An encoder sits with its hub fixed on a motor shaft, while its body has to be kept from turning. Datum: the motor's axis.

- Motor side: two posts at (±31, 0), M3 screws.
- Encoder side: two feet, 6 across, at (0, ±19.5), M3 screws.
- The hub, 18 across, turns through the middle.
- The body must follow the shaft by about 0.15 along the axis as the motor warms, and by 0.05 across it in any direction, with no more than about 10 N across.
- In rotation it must be as stiff as possible, since any twist is a position error.
- The encoder's zero needs a small final trim.
- Room: a 90 mm circle.
- One a motor, 6,000 a year.

Soft in three directions and stiff in the fourth suggests thin blades in one flat plate. It is cut from 0.3 mm hard 301 strip, with no bends to hold true.

A stiff middle frame hangs from the posts on four blades, and carries the encoder's feet on four more at right angles. One set yields sideways, the other up and down. All eight bend easily along the axis, but a twist loads them lengthwise.

Each blade is 1.2 wide, with 13 free at the feet and 12 at the posts. Four of the shorter ones give 4 x 12 x 190,000 x 0.0432 / 12³ = 230 N/mm between rigid ends. The frame yields a little too, so 0.05 of run-out costs about 10 N. Fillets of 1 mm ease the roots.

The post holes are slots, 2 mm longer than wide, which lets the body turn nearly 2° each way for its zero. The middle hole of 20 clears the hub.

The model, in build123d:

```python
"""Encoder spring. A stiff middle plate hangs from the posts on four blades, and carries the encoder's feet on four more that lie square to them.
So the encoder follows the shaft along the axis, and across it at 200 N/mm toward the posts and 160 toward the feet, but doesn't turn (2400 N m/rad)."""

from build123d import *

POST_R = 31
SPRING_T, SPRING_BORE, SPRING_PAD_D = 0.3, 20, 7
BLADE_W, BLADE_SPAN, BLADE_WINDOW = 1.2, 33, 4
ENCODER_SCREW_R = 19.5
POSTS = [(POST_R, 0), (-POST_R, 0)]
ENCODER_HOLES = [(0, ENCODER_SCREW_R), (0, -ENCODER_SCREW_R)]
SPRING_SLOT = 2  # trims the encoder's zero, once its hub is fixed on the shaft

inset = (BLADE_W + BLADE_WINDOW) / 2
with BuildPart() as spring:
    with BuildSketch() as flat:
        RectangleRounded(2 * POST_R + BLADE_W, 2 * ENCODER_SCREW_R + BLADE_W, 2)
        with GridLocations(0, 2 * (ENCODER_SCREW_R - inset), 1, 2):
            RectangleRounded(BLADE_SPAN, BLADE_WINDOW, 1, mode=Mode.SUBTRACT)
        with GridLocations(2 * (POST_R - inset), 0, 2, 1):
            RectangleRounded(BLADE_WINDOW, BLADE_SPAN, 1, mode=Mode.SUBTRACT)
        with Locations(ENCODER_HOLES):
            Circle(SPRING_PAD_D / 2)
        with Locations(POSTS):
            SlotCenterToCenter(SPRING_SLOT, SPRING_PAD_D, rotation=90)
        roots = [v for v in flat.vertices() for along, across in ((v.X, abs(v.Y) - ENCODER_SCREW_R), (v.Y, abs(v.X) - POST_R)) if abs(along) < SPRING_PAD_D and abs(abs(across) - BLADE_W / 2) < 0.01]
        fillet(roots, 1)
        Circle(SPRING_BORE / 2, mode=Mode.SUBTRACT)
        with Locations(POSTS):
            SlotCenterToCenter(SPRING_SLOT, 3.4, rotation=90, mode=Mode.SUBTRACT)
        with Locations(ENCODER_HOLES):
            Circle(3.4 / 2, mode=Mode.SUBTRACT)
    extrude(amount=SPRING_T)

result = spring.part
```
